This piece holds the right end of a welding gun's fulcrum pin above the base. The scissor floats on that pin, so the load is its weight and centring force: 700 N in any direction across the pin.

Datum: fulcrum axis at the gun's middle; x to the right, u rearward, v up. The base's top face is 158 mm below the axis, measured square to it, and u rises 30 degrees from it toward the rear.
- Pin: 30 mm, ending at x = 57, with a retaining disc 40 × 6 on its end.
- Holder: its bush collar turns at x = 46. Behind u = 60 the holder widens past that.
- Base: M8 screws from below at x = 53, and 58, 98 and 128 mm rearward of the point under the axis; a 6 mm dowel at 78.
- Cross plate: lies on v = 37, one M6 screw at x = 53, u = 0.
- Side cover: M6 screws at (u, v) = (29, -32) and (16, -76), on the outer face.
- A drift must reach the 20 mm rod pin at (0, -125).

120 a year.

A plate of C45, milled and bored, runs from x = 46.1 to 60, which leaves the bush collar 0.1 mm of play. The retaining disc needs a 6 mm recess. A raised ring, 64 across and 3 high, gives half of that depth, so 10.9 mm of bore remains on the pin. The pressure there is 700 / (30 × 10.9) = 2.1 MPa.

The eye has a 40 mm radius, cut flat at v = 37 for the cross plate. The leg's rear edge stays at u = 50, clear of the widening holder, and its foot is cut at 30 degrees to stand flat on the base.

The foot's threads are blind, 17 deep. At the rear screw the slanted edge comes within 4.8 mm of the drilled hole, so it can't go deeper by much. A 26 mm hole lets the drift through to the rod pin.

The part in FreeCAD (millimetres):

```python
"""Right frame side."""

import math

import FreeCAD as App
import Part
from FreeCAD import Vector

TILT = 30
ROD_PIN = (0, -125)
LEAD_IN = 0.5  # chamfer at the mouth of every seat
SIDE_PLAY = 0.1
G_EIGHTH, G_QUARTER, R_THREE_EIGHTHS = 9.728, 13.157, 16.662  # ISO 228 and ISO 7 pipe threads
PITCH = {3: 0.5, 4: 0.7, 5: 0.8, 6: 1, 8: 1.25, 10: 1.5, G_EIGHTH: 0.907, G_QUARTER: 1.337, R_THREE_EIGHTHS: 1.337}
TAP_DRILL = {3: 2.5, 4: 3.3, 5: 4.2, 6: 5, 8: 6.8, 10: 8.5, G_EIGHTH: 8.8, G_QUARTER: 11.8, R_THREE_EIGHTHS: 15.25}
DRILL_POINT = 140
BASE_TOP = -158
BASE_FRONT = 42
JAW_HALF = 44
FULCRUM_D = 30
FULCRUM_COLLAR_T = 2
FRAME_IN, FRAME_OUT, RING_OUT = JAW_HALF + FULCRUM_COLLAR_T + SIDE_PLAY, 60, 63
FRAME_X = 53
EYE_R, EYE_FLAT, RING_D, ACCESS_D, ACCESS_RING_D = 40, 37, 64, 26, 40
LEG_FRONT, LEG_REAR, KNEE_R = -15, 50, 40
FOOT_SCREWS_Y = (58, 98, 128)
FOOT_DOWEL_Y = 78
DOWEL_D = 6
RETAINER_D = 40
RETAINER_T = 6
COVER_SCREWS = [(29, -32), (16, -76)]
X = Vector(1, 0, 0)
Z = Vector(0, 0, 1)


def polar(radius, angle):
    return radius * math.cos(math.radians(angle)), radius * math.sin(math.radians(angle))


def turned(a, b, angle):
    c, s = polar(1, angle)
    return a * c - b * s, a * s + b * c


def tangent_arc(start, end, way):
    """An arc from start to end that sets off along way."""
    chord = end - start
    along = chord / chord.Length
    middle = way + along
    return Part.Arc(start, start + middle * (chord.Length / 2 / middle.dot(along)), end)


def belt(x, stations):
    """A face across X, bounded by arcs and their tangents. Stations run anticlockwise: (y, z, radius), negative where hollow."""
    runs = []
    for (y0, z0, r0), (y1, z1, r1) in zip(stations, stations[1:] + stations[:1]):
        start, end = Vector(x, y0, z0), Vector(x, y1, z1)
        span = end - start
        along, sine = span / span.Length, (r0 - r1) / span.Length
        out = along.cross(X) * math.sqrt(1 - sine**2) + along * sine
        runs.append((start + out * r0, end + out * r1, X.cross(out)))
    edges = []
    for (start, end, way), (after, _, _) in zip(runs, runs[1:] + runs[:1]):
        if (end - start).Length > 1e-6:
            edges.append(Part.LineSegment(start, end).toShape())
        if (after - end).Length > 1e-6:
            edges.append(tangent_arc(end, after, way).toShape())
    return Part.Face(Part.Wire(edges))


def hole(points, way, d, depth, point=False):
    """Cutters for holes whose mouths lie at points and look along way."""
    cutters = []
    for p in points:
        cutters.append(Part.makeCylinder(d / 2, depth, p, way * -1))
        if point:
            tip = d / 2 / math.tan(math.radians(DRILL_POINT / 2))
            cutters.append(Part.makeCone(d / 2, 0, tip, p - way * depth, way * -1))
    return cutters


def lead_in(points, way, d):
    return [Part.makeCone(d / 2 + LEAD_IN, d / 2 - LEAD_IN, 2 * LEAD_IN, p, way * -1) for p in points]


def seat(points, way, d, depth, point=False):
    return hole(points, way, d, depth, point) + lead_in(points, way, d)


def tapped(points, way, d, depth):
    """Blind tapped holes."""
    return hole(points, way, d, depth) + hole(points, way, TAP_DRILL[d], depth + 3 * PITCH[d], point=True)


def on_base(y):
    """(y, z) of a place on the base's top face."""
    return turned(y, BASE_TOP, -TILT)


covered = True

down = Vector(0, *turned(0, -1, -TILT))
foot_rear = (LEG_REAR - on_base(0)[0]) / polar(1, TILT)[0]
knee = LEG_FRONT - KNEE_R, ((LEG_FRONT - KNEE_R) * polar(1, TILT)[0] - BASE_FRONT + KNEE_R) / polar(1, TILT)[1]

stations = [(0, 0, EYE_R), (LEG_FRONT - 15, -47, -15), (*knee, -KNEE_R), (*on_base(BASE_FRONT), 0), (*on_base(foot_rear), 0), (LEG_REAR - 20, -22, 20)]
side = belt(FRAME_IN, stations).extrude(X * (FRAME_OUT - FRAME_IN))
side = side.cut(Part.makeBox(RING_OUT, 2 * EYE_R, EYE_R + 1 - EYE_FLAT, Vector(0, -EYE_R, EYE_FLAT)))
side = side.fuse([
    Part.makeCylinder(RING_D / 2, RING_OUT - FRAME_OUT, Vector(FRAME_OUT, 0, 0), X),
    Part.makeCylinder(ACCESS_RING_D / 2, RING_OUT - FRAME_OUT, Vector(FRAME_OUT, *ROD_PIN), X),
]).removeSplitter()

cutters = hole([Vector(RING_OUT, 0, 0)], X, RETAINER_D + 1, RETAINER_T)
cutters += seat([Vector(RING_OUT - RETAINER_T, 0, 0)], X, FULCRUM_D, RING_OUT)
cutters += hole([Vector(RING_OUT, *ROD_PIN)], X, ACCESS_D, RING_OUT)
cutters += tapped([Vector(FRAME_X, 0, EYE_FLAT)], Z, 6, 13)
cutters += tapped([Vector(FRAME_X, *on_base(y)) for y in FOOT_SCREWS_Y], down, 8, 17)
cutters += seat([Vector(FRAME_X, *on_base(FOOT_DOWEL_Y))], down, DOWEL_D, 13, point=True)
if covered:
    cutters += hole([Vector(FRAME_OUT, *p) for p in COVER_SCREWS], X, 6, FRAME_OUT)
for cutter in cutters:
    side = side.cut(cutter)

result = side.removeSplitter()
Part.show(result)
```
